Closing the front of a router's base, this plate joins two side members, carries the bed and holds the free end of the feed screw. Measured from the screw's axis, seen from the front (x right, z up): the members' ends reach from x 130 to 237 on both sides, with M6 threads at (±136, −64), (±193, −64) and (±193, 17) and 6 mm dowels at (±136, −31) and (±193, −31); the bed lies at z 44, its M6 screws at x −210, −90, −30, 90, 150 and 210; feet with M8 studs meet it at x ±212, z −72. A 10 × 26 × 8 bearing starts 4 mm outside the inner face, with a 1 mm circlip beyond it. An M8 × 1 limit switch sits at (−178, −5), and its lead's plug, 9.3 mm across, passes at (−189, −17). The gantry can strike the inner face at z 27 to 42 with 1,700 N; 600 a year.

Bearing, dowels and bed face must agree with one another, so I mill the plate from 6061 and bore seat and dowel holes in one set-up. It is 480 wide, which covers the ends of the side members, and 116 high from feet to bed.

The bearing and its circlip end 13 mm from the inner face, so 15 mm of thickness covers them. The 26 mm seat goes straight through, because this bearing only guides the screw radially and must be free to slide.

When the gantry strikes, the upper two M6 screws carry most: 1,700 × 98.5/81/2 ≈ 1,030 N each. All six heads are sunk 6.4 mm. The inner dowel on each side has a round hole and the outer one a slot 6.6 long, so the pair sets the angle without fighting over its spacing.

Threads for bed and feet go into the top and bottom edges, 16 and 22 mm deep. A shallow arch is cut in the underside. Seats, dowel holes and threads stay bare when the plate is anodised.

The part in CadQuery (millimetres):

```python
"""Front plate."""

import cadquery as cq

SIDES = (-1, 1)
PITCH = {3: 0.5, 4: 0.7, 5: 0.8, 6: 1, 8: 1.25}
CLEAR = {3: 3.4, 4: 4.5, 5: 5.5, 6: 6.6, 8: 9}
SINK = {4: (8, 4.4), 5: (9.5, 5.4), 6: (11, 6.4)}  # counterbore: diameter, depth
THREAD = {3: 7, 4: 8, 5: 13, 6: 16, 8: 22}  # depth of a blind thread
RUN_OUT = 3  # pitches drilled beyond a blind thread
DOWEL_SLIP = 6.03
DOWEL_SLOT = 6.6  # the second dowel of a pair only sets the angle, and lies in a slot
LEAD_IN = 0.5
EDGE_BREAK = 0.3
CORNER_R = 0.5
PLATE = 15
BED_W = 480
BED_T = 24
BED_TOP = 155
BED_Z = BED_TOP - BED_T
SLOT_PITCH = 60
WIDE_SLOTS, NARROW_SLOTS = 3, 2
PLANKS = [(-150, WIDE_SLOTS), (30, WIDE_SLOTS), (180, NARROW_SLOTS)]  # middle, slots
FOOT_H = 15
FOOT_X = 212
CROSS_Z = 114  # the cross plate under the bed
Y_AXIS_Z = 87
ARCH_W, ARCH_H, ARCH_SLOPE = 180, 4, 20  # cut-out under the end plates
RAIL_H = 27
BLOCK_H = 23
RAIL_Z = CROSS_Z - BLOCK_H
DECK_Z = RAIL_Z - RAIL_H
DECK_IN = 130
WEB_X = 199
WEB_TOP = 111
PORT_BOSS = 12
PORT_IN, PORT_OUT = DECK_IN + PORT_BOSS / 2, WEB_X - PORT_BOSS / 2
SIDE_PORTS = [(PORT_IN, 23), (PORT_OUT, 23), (PORT_OUT, WEB_TOP - 7)]
SIDE_DOWELS = [(x, DECK_Z - 8) for x in (PORT_IN, PORT_OUT)]  # they tie the rail's seat to the screw's bearings in the end plates
FLOAT_D = 26
SWITCH_D = 8
Y_SWITCH = (-178, 82)
WIRE_WAY_D = 10
Y_WIRE_WAY = (-189, 70)


def rim(d):
    """Picks the circles of a hole's diameter."""
    return lambda edge: abs(edge.radius() - d / 2) < 1e-3


def tapped(body, face, points, size):
    """Blind threads, drilled deeper than they are tapped."""
    depth = THREAD[size]
    return (
        body.copyWorkplane(face)
        .pushPoints(points).hole(size, depth)
        .pushPoints(points).hole(size - PITCH[size], depth + RUN_OUT * PITCH[size])
    )


def slot_places(slots):
    return [(k - (slots - 1) / 2) * SLOT_PITCH for k in range(slots)]


def on_end_plate(points):
    """(X, Z) of the machine on the front plate: origin on the screw, z outward."""
    return [(x, z - Y_AXIS_Z) for x, z in points]


SIDE_SCREWS = [(side * x, z) for side in SIDES for x, z in SIDE_PORTS]
# In the outer slots, over the end plate
BED_SCREW_X = sorted({middle + x for middle, slots in PLANKS for x in (slot_places(slots)[0], slot_places(slots)[-1])})

low, high = FOOT_H - Y_AXIS_Z, BED_Z - Y_AXIS_Z
half = [(ARCH_W / 2, low + ARCH_H), (ARCH_W / 2 + ARCH_SLOPE / 2, low), (BED_W / 2, low), (BED_W / 2, high)]

front = cq.Workplane("XY", origin=(0, 0, PLATE))
top = cq.Workplane("ZX", origin=(0, high, PLATE / 2))
bottom = cq.Workplane("XZ", origin=(0, low, PLATE / 2))

# A plate whose outline is broken on both faces
plate = (
    cq.Workplane("XY")
    .polyline(half + [(-x, y) for x, y in half[::-1]])
    .close()
    .extrude(PLATE)
    .edges("|Z").filter(lambda e: abs(abs(e.Center().x) - ARCH_W / 2) < 1e-3).fillet(12)
    .edges("|Z").filter(lambda e: abs(abs(e.Center().x) - BED_W / 2) < 1e-3).fillet(CORNER_R)
    .faces("|Z").edges().chamfer(EDGE_BREAK)
)

# Screws into the sides
plate = (
    plate.copyWorkplane(front)
    .pushPoints(on_end_plate(SIDE_SCREWS))
    .cboreHole(CLEAR[6], *SINK[6])
    .faces(">Z").edges("%CIRCLE").filter(rim(SINK[6][0])).chamfer(EDGE_BREAK)
)

# A reamed hole and a slot through the plate, side by side along x
for side in SIDES:
    hole, slot = on_end_plate([(side * x, z) for x, z in SIDE_DOWELS])
    plate = (
        plate.copyWorkplane(front)
        .pushPoints([hole]).hole(DOWEL_SLIP)
        .pushPoints([slot]).slot2D(DOWEL_SLOT, DOWEL_SLIP).cutBlind(-PLATE)
    )

# The switch, and the cable way, chamfered at both ends
plate = (
    plate.copyWorkplane(front)
    .pushPoints(on_end_plate([Y_SWITCH])).hole(SWITCH_D)
    .pushPoints(on_end_plate([Y_WIRE_WAY])).hole(WIRE_WAY_D)
    .faces("|Z").edges("%CIRCLE").filter(rim(WIRE_WAY_D)).chamfer(LEAD_IN)
)

# Threads for the bed in the top edge, and for the feet in the bottom edge
plate = tapped(plate, top, [(0, x) for x in BED_SCREW_X], 6)
plate = tapped(plate, bottom, [(side * FOOT_X, 0) for side in SIDES], 8)

plate = (
    plate.copyWorkplane(front)
    .pushPoints([(0, 0)]).hole(FLOAT_D)
    .faces(">Z").edges("%CIRCLE").filter(rim(FLOAT_D)).chamfer(LEAD_IN)
)

result = plate
```
